This panel closes the back of a benchtop instrument and carries its mains parts. Millimetres: x from the left, y from the front, z from the bench; pairs are x,z.
- Room: x 20.5 to 588.5; outside face y 568.5.
- Base, top z 25: M4 from below at y 556, x 80/225/375/520.
- Cover, underside z 327.5, rests here left of x 416 with 35 N: M4 at z 318, x 40/208/376.
- Hood starts at z 287 right of that.
- Side panel: M4 at x 579, z 80/260. Bulkhead: M4 at x 406, same heights.
- Inlet 27.1 × 47.1 at 60,150; M3 at x 40/80.
- Selector, 20 across: 60,285. Gas union, 11.1: 491.5,56.5. Silencer, M16: 372,210.
- Fan, 120 square: 503,205; M4 on 105 pitch; 135 m³/h in, and out again left of the bulkhead.
- M4 for units: 29,220; 91,220; 152,231.2; 152,278.8; 128,135; 176,135.
- Earth studs M4: 40,108; 103,185; 385,130.
- Switch plate: M4 at 300/340,302.4; its roller rises at x 333.5, y 558.

Nearly every rear unit needs its own hole, so a laser-cut sheet suits this panel. It is 1.5 mm steel, folded and powder coated, with bare patches masked at the earth studs.

A 22 mm foot flange sits on the base. At the top, an 18 mm flange turns inward and carries the cover, but only as far as x 415.5. Beyond that the sheet ends at z 286, below the hood. A notch 14 wide in the front edge of the top flange lets the switch roller through.

Base, cover, side panel, inlet and switch plate screw into pressed-in nuts. The bulkhead and the units bolted through have plain 4.5 holes.

Air enters by 13 slots that fill a circle of 57 radius in front of the fan. It leaves by 64 upright slots of 45 × 5, about 14,000 mm² in all, at 0.0375 / 0.014 = 2.7 m/s. Slots 5 wide keep fingers out.

The part in FreeCAD (millimetres):

```python
"""Rear panel."""

import math
import FreeCAD as App
import Part
from FreeCAD import Vector

RIGHT, FRONT, UP = Vector(1, 0, 0), Vector(0, -1, 0), Vector(0, 0, 1)
CLEAR = {2: 2.4, 2.5: 2.9, 3: 3.4, 4: 4.5, 5: 5.5, 6: 6.6, 8: 9}  # clearance holes
CLINCH = {3: 4.2, 4: 5.4, 5: 6.4}  # holes for self-clinching nuts
WIDTH = 590
DEPTH = 570
SKIN = 1.5  # sheet of the covers; inside radii are one thickness
SEAM = 0.5
LIP = 18
FOOT_H = 19
BASE_T = 6
BASE_X = (20, 586)
FLOOR = FOOT_H + BASE_T
PLINTH_Z = 46
TOP_Z = 329
HOOD_X = 416
HOOD_Z = 287
RAIL_W = 22
REAR_X, REAR_Y = BASE_X[0] + 1, DEPTH - 2 * SKIN  # left edge and inside of the rear panel
LOUVRE_L, LOUVRE_W, LOUVRE_PITCH, LOUVRE_ROW = 45, 5, 10, 55
REAR_LOUVRES = (16, 4)
REAR_LOUVRES_AT = (265, 187.5)
FAN_SLOT_PITCH = 8
FAN_SLOTS = (13, 57)
AXIS_X = (HOOD_X + WIDTH) / 2
GAS_BLOCK = 40
SEAT_SIDE = 8.5
GAS_OFFSET = GAS_BLOCK / 2 - SEAT_SIDE
EXHAUST_AT = (372, 210)
EXHAUST_D = 16
FAN_AT = (AXIS_X, 205)
FAN_HOLES = 105
INLET_AT, FILTER_AT, SELECTOR_AT, COVER_SWITCH_X = (60, 150), (60, 220), (60, 285), 320
INLET_OPENING, INLET_HOLES, LINE_FILTER_HOLES, SELECTOR_HOLE, UNION_HOLE = (27.5, 47.5, 2), 40, 62, 20.2, 11.5
RELAY_AT, RELAY_HOLES, TERMINALS_AT, TERMINALS_HOLES = (152, 255), 47.6, (152, 135), 48
EARTH_AT = [(40, 108), (103, 185), (385, 130)]  # studs of inlet, loads and frame
SWITCH_REACH = 15.1  # from an interlock's middle to its seated cover; it switches at 15.9 and bottoms at 14.2
SWITCH_SLOTS = [(x, -10) for x in (-20, 20)]
ROLLER_NOTCH = (14, 23, 2)  # about the front edge of the cover's seat
INTERLOCK_PIVOT = (-11.5, 8.2)
INTERLOCK_LEVER = 25


def corners(place, width, height):
    return [place + RIGHT * (i * width / 2) + UP * (j * height / 2) for i in (-1, 1) for j in (-1, 1)]


def pair(place, apart, across=RIGHT):
    return [place + across * (i * apart / 2) for i in (-1, 1)]


def spread(count, pitch):
    """Evenly spaced offsets about a middle."""
    return [pitch * (k - (count - 1) / 2) for k in range(count)]


def on_rear(x, z):
    return Vector(x, REAR_Y + SKIN, z)


UNION = on_rear(AXIS_X - GAS_OFFSET, FLOOR + GAS_BLOCK / 2 + GAS_OFFSET)
EXHAUST = on_rear(*EXHAUST_AT)
INLET = on_rear(*INLET_AT)
SELECTOR = on_rear(*SELECTOR_AT)
REAR_FEET = [Vector(x, 556, FOOT_H) for x in (80, 225, 375, 520)]
TOP_REAR_SCREWS = [on_rear(x, TOP_Z - 11) for x in (40, 208, 376)]
TOWER_REAR_SCREWS = [on_rear(WIDTH - 11, z) for z in (80, 260)]
BULKHEAD_REAR_SCREWS = [on_rear(406, z) for z in (80, 260)]
SWITCH_PLATE_SCREWS = [on_rear(COVER_SWITCH_X + x, TOP_Z - SKIN - SWITCH_REACH + z) for x, z in SWITCH_SLOTS]
RELAY_SCREWS = pair(on_rear(*RELAY_AT), RELAY_HOLES, UP)
TERMINALS_SCREWS = pair(on_rear(*TERMINALS_AT), TERMINALS_HOLES)
FAN_SCREWS = corners(on_rear(*FAN_AT), FAN_HOLES, FAN_HOLES)
INLET_SCREWS = pair(INLET, INLET_HOLES)
FILTER_SCREWS = pair(on_rear(*FILTER_AT), LINE_FILTER_HOLES)
STUDS = [on_rear(*p) for p in EARTH_AT]


def drill(seats, d, way=FRONT, depth=12):
    """Cylinders that cut holes from the seats."""
    return [Part.makeCylinder(d / 2, depth, seat, way) for seat in seats]


def slot(seat, length, width):
    """The cutter of an upright slot through the rear panel."""
    r = width / 2
    side, rise = RIGHT * r, UP * (length / 2 - r)
    outline = Part.Wire([
        Part.LineSegment(seat + side - rise, seat + side + rise).toShape(),
        Part.Arc(seat + side + rise, seat + rise + UP * r, seat - side + rise).toShape(),
        Part.LineSegment(seat - side + rise, seat - side - rise).toShape(),
        Part.Arc(seat - side - rise, seat - rise - UP * r, seat + side - rise).toShape(),
    ])
    return Part.Face(outline).extrude(FRONT * SKIN)


def opening(box, way, radius):
    """The cutter of an opening: a box with its edges along the way rounded."""
    edges = [e for e in box.Edges if abs(e.tangentAt(e.FirstParameter).dot(way)) > 0.9]
    return box.makeFillet(radius, edges)


def fan_slots(seat, count, radius):
    """A grille of slots that fill a circle."""
    return [slot(seat + RIGHT * x, 2 * round(math.sqrt(radius ** 2 - x ** 2)), LOUVRE_W)
            for x in spread(count, FAN_SLOT_PITCH)]


def fold(points, t, span):
    """A sheet with one square bend: the points (y, z) are the corners of its outer face, and the metal lies to their left."""
    a, b, c = [Vector(span[0], y, z) for y, z in points]
    u, v = (b - a).normalize(), (c - b).normalize()
    centre = b + (v - u) * (2 * t)
    middle = (u - v).normalize()
    section = Part.Wire([
        Part.LineSegment(a, b - u * (2 * t)).toShape(),
        Part.Arc(b - u * (2 * t), centre + middle * (2 * t), b + v * (2 * t)).toShape(),
        Part.LineSegment(b + v * (2 * t), c).toShape(),
        Part.LineSegment(c, c - u * t).toShape(),
        Part.LineSegment(c - u * t, centre + u * t).toShape(),
        Part.Arc(centre + u * t, centre + middle * t, centre - v * t).toShape(),
        Part.LineSegment(centre - v * t, a + v * t).toShape(),
        Part.LineSegment(a + v * t, a).toShape(),
    ])
    return Part.Face(section).extrude(RIGHT * (span[1] - span[0]))


outside, right = REAR_Y + SKIN, WIDTH - 2 * SKIN - SEAM
panel = fold([(outside - RAIL_W, FLOOR), (outside, FLOOR), (outside, HOOD_Z - 1)], SKIN, (REAR_X, right))
seat = fold([(outside, PLINTH_Z), (outside, TOP_Z - SKIN), (outside - LIP, TOP_Z - SKIN)], SKIN, (REAR_X, HOOD_X - SEAM))  # the cover's seat
panel = panel.fuse(seat).removeSplitter()

width, height, radius = ROLLER_NOTCH
notch_x = COVER_SWITCH_X + INTERLOCK_PIVOT[0] + INTERLOCK_LEVER
notch = Part.makeBox(width, height, 6, Vector(notch_x - width / 2, outside - LIP - height / 2, TOP_Z - 6))
cuts = [opening(notch, UP, radius)]
width, height, radius = INLET_OPENING
inlet = Part.makeBox(width, 6, height, INLET + Vector(-width / 2, -6, -height / 2))
cuts += [opening(inlet, FRONT, radius)]
cuts += drill([SELECTOR], SELECTOR_HOLE)
cuts += drill([UNION], UNION_HOLE)
cuts += drill([EXHAUST], EXHAUST_D + 0.5)
cuts += drill(REAR_FEET, CLINCH[4], UP)
cuts += drill(TOP_REAR_SCREWS + TOWER_REAR_SCREWS + SWITCH_PLATE_SCREWS, CLINCH[4])
cuts += drill(INLET_SCREWS, CLINCH[3])
cuts += drill(BULKHEAD_REAR_SCREWS + FAN_SCREWS + FILTER_SCREWS + RELAY_SCREWS + TERMINALS_SCREWS + STUDS, CLEAR[4])
cuts += fan_slots(on_rear(*FAN_AT), *FAN_SLOTS)
cuts += [slot(on_rear(REAR_LOUVRES_AT[0] + x, REAR_LOUVRES_AT[1] + z), LOUVRE_L, LOUVRE_W)  # air outlet
         for x in spread(REAR_LOUVRES[0], LOUVRE_PITCH) for z in spread(REAR_LOUVRES[1], LOUVRE_ROW)]

result = panel.cut(cuts)
Part.show(result)
```
